On a water-cooled vacuum pump, a 6 mm copper cooling tube ends in two joined brass blocks with push-in elbows, and we need a part that ties these blocks to the pump's base so that a hand on the elbows, taken as 100 N in any direction at y = −152, doesn't bend the tube. With the origin on the pump axis at the base's flat top, y to the rear and z up in mm, the base ends in front at y = −100 and has M4 threads 8 deep at (46.0, −94.4) and (57.2, −88.1); the block's side face at x = 16 spans y = −137 to −107 and z = 1 to 26, with M4 threads 7 deep at y = −119 and −133, z = 5. Keep off the tube, whose centreline at z = 11 follows a 95 mm radius, runs 10 mm straight, then bends outward at 12 mm radius about (20, −105.6); 1,000 a year, indoors at 10 to 45 °C.

The stay has to join a horizontal face to a vertical one 7 mm in front of the base. A flat piece of 10 mm 6061 plate does this without a bend: it lies on the base, and its cut edge bears on the block. The outline is laser-cut, then two holes are drilled down through the plate and two across the arm.

All four holes are 4.5 mm for M4. Their 0.25 mm of play all round, in two planes, lets the stay meet the block where the tube has put it. The metal is 10 mm thick at every screw, so one M4x16 size serves, with 6 mm in the thread.

The arm is 10 mm square. A sideways 100 N, 33 mm from the cross hole nearer the base, bends the arm there at about 3,300/(5.5 × 10²/6) = 36 MPa, far below yield. Toward the base it widens to reach both threads.

A 99 mm arc would clear the tube's hoop by 1 mm, but at the corner beside the bend only about 0.3 mm would be left. The holes' 0.25 mm of play can take most of that, and errors in the cut and in the tube's bend the rest, so the stay could touch the tube. The arc is therefore 100 mm: that leaves about 1.2 mm at the corner, and the screw heads still bear in full.

The part in CadQuery (millimetres):

```python
"""Block stay."""

from math import cos, radians, sin
import cadquery as cq

BASE_R = 105
FRONT = 100
BASE_Z = 114
TUBE_D = 6
HOOP_R = 95
HOOP_Z = 125
END_X = 8
BLOCK_Y = -107
BLOCK_W = 2 * END_X
BLOCK_L = 30
STAY_X, STAY_T, BLOCK_SCREWS = END_X + BLOCK_W / 2, 10, [(-12, -6), (-26, -6)]


def polar(r, angle):
    return r * cos(radians(angle)), r * sin(radians(angle))


STAY_SCREWS = [polar(BASE_R, angle) for angle in (-64, -57)]


def stay_blank():
    nose = BLOCK_Y - BLOCK_L
    return (
        cq.Workplane("XY")
        .polyline([(STAY_X, nose), (STAY_X + STAY_T, nose), (STAY_X + STAY_T, BLOCK_Y - 6), (63, -FRONT), (63, -83), (STAY_X, -83)])
        .close()
        .extrude(STAY_T)
        .cut(cq.Workplane("XY").circle(HOOP_R + TUBE_D / 2 + 2).extrude(STAY_T))  # clears the tube's bend too
    )


# Carries the water blocks from the base, so that a hand on the fittings doesn't bend the tube
stay = (
    stay_blank()
    .cut(cq.Workplane("XY").pushPoints(STAY_SCREWS).circle(2.25).extrude(STAY_T))
    .cut(
        cq.Workplane("YZ", origin=(STAY_X, 0, 0))
        .pushPoints([(BLOCK_Y + y, HOOP_Z - BASE_Z + z) for y, z in BLOCK_SCREWS])
        .circle(2.25)
        .extrude(STAY_T)
    )
)

result = stay
```
